Each long jaw of a crate gripper slides on two ball guides. This bracket stands on the jaw's back and carries one guide's rail, square to the jaw. Datum: the jaw's back, and the rail's centre line.

The rail is 220 mm long, 23 wide and 22 high, and begins 2 mm behind the jaw. It has M6 threads in its underside at 22, 82, 142 and 202 mm. The jaw is a 15 mm plate that reaches from 34 mm above the centre line to 76 below. It can have a seat up to 1 mm deep, and screws can pass through it from the front.

Gripping tips the jaw's top forwards with 151 N m per guide. The rails lie on the inner side of both brackets, so one jaw needs a left and a right. Four per gripper, 1,600 a year in all; one pattern for both hands would help.

A flat plate on edge, parallel to the rail, is stiff in the direction in which the jaw tips. It is laser cut from 20 mm 6061-T6: 106 mm high at the jaw, nearly the jaw's full height, and tapering to 36 mm at the rear, where there is little moment.

Both faces have a milled groove 2.5 mm deep. The rail lies in one, against its upper shoulder, which lines it up; the screw heads lie in the other. As the grooves are equal, the same piece serves left and right. The web between them is 15 mm.

The front edge is milled too and stands 1 mm deep in the jaw, so that the rail comes out square. Three M6 threads in that edge hold it. Tipping about the lower corner, 151 N m pull the top screw with about 1.2 kN, which an M6 bears easily.

The model, in CadQuery:

```python
"""Side cheek."""

import math
import cadquery as cq

PITCH = 1  # M6
GUIDE_RAIL = (220, 23, 22)
CHEEK = 106
CHEEK_TOP = 32
RAIL_SCREWS = [(22 + 60 * k, 0) for k in range(4)]
CHEEK_THICK = 20
CHEEK_WEB = 15
JAW_SEAT = 1


def belt(circles):
    """An outline drawn anticlockwise round circles (x, y, radius); a negative radius is a hollow corner, zero a sharp one."""
    pairs = list(zip(circles, circles[1:] + circles[:1]))
    normals = [
        math.atan2(yb - ya, xb - xa) - math.acos((ra - rb) / math.hypot(xb - xa, yb - ya))
        for (xa, ya, ra), (xb, yb, rb) in pairs
    ]

    def on(circle, angle):
        x, y, r = circle
        return (x + r * math.cos(angle), y + r * math.sin(angle))

    outline = cq.Workplane("XY").moveTo(*on(circles[0], normals[0]))
    for (a, b), now, after in zip(pairs, normals, normals[1:] + normals[:1]):
        outline = outline.lineTo(*on(b, now))
        if b[2]:
            sweep = (after - now) % math.tau - math.tau * (b[2] < 0)
            outline = outline.threePointArc(on(b, now + sweep / 2), on(b, after))
    return outline.close()


RAIL_GROOVE = (-GUIDE_RAIL[1] / 2 - 1, GUIDE_RAIL[1] / 2)

low, end = CHEEK_TOP - CHEEK, GUIDE_RAIL[0]
deep = (CHEEK_THICK - CHEEK_WEB) / 2
levels = [CHEEK_TOP - 15 - k * (CHEEK - 36) / 2 for k in range(3)]

cheek = (
    belt([
        (end, 14, 4),
        (40, CHEEK_TOP - 4, 4),
        (-JAW_SEAT, CHEEK_TOP, 0),
        (-JAW_SEAT, low, 0),
        (24, low + 6, 6),
        (150, -48, -30),
        (end, -14, 4),
    ])
    .extrude(CHEEK_THICK)
    .faces(">Z")
    .workplane(origin=(0, 0, CHEEK_THICK))
    .pushPoints(RAIL_SCREWS)
    .hole(6.6)
)

groove = cq.Workplane("XY").box(end + 20, RAIL_GROOVE[1] - RAIL_GROOVE[0], deep, centered=False)
for z in (0, CHEEK_THICK - deep):
    cheek = cheek.cut(groove.translate((-10, RAIL_GROOVE[0], z)))

# A blind hole goes on for three pitches past its thread
d, depth = 6, 18
pilot = d - PITCH
bottom = depth + 3 * PITCH
tapped = (
    cq.Workplane("XY")
    .polyline([
        (-0.5, 0),
        (-0.5, d / 2),
        (depth, d / 2),
        (depth, pilot / 2),
        (bottom, pilot / 2),
        (bottom + 0.3 * pilot, 0),
    ])
    .close()
    .revolve(360, (0, 0), (1, 0))
)
for y in levels:
    cheek = cheek.cut(tapped.translate((-JAW_SEAT, y, CHEEK_THICK / 2)))

result = cheek
```
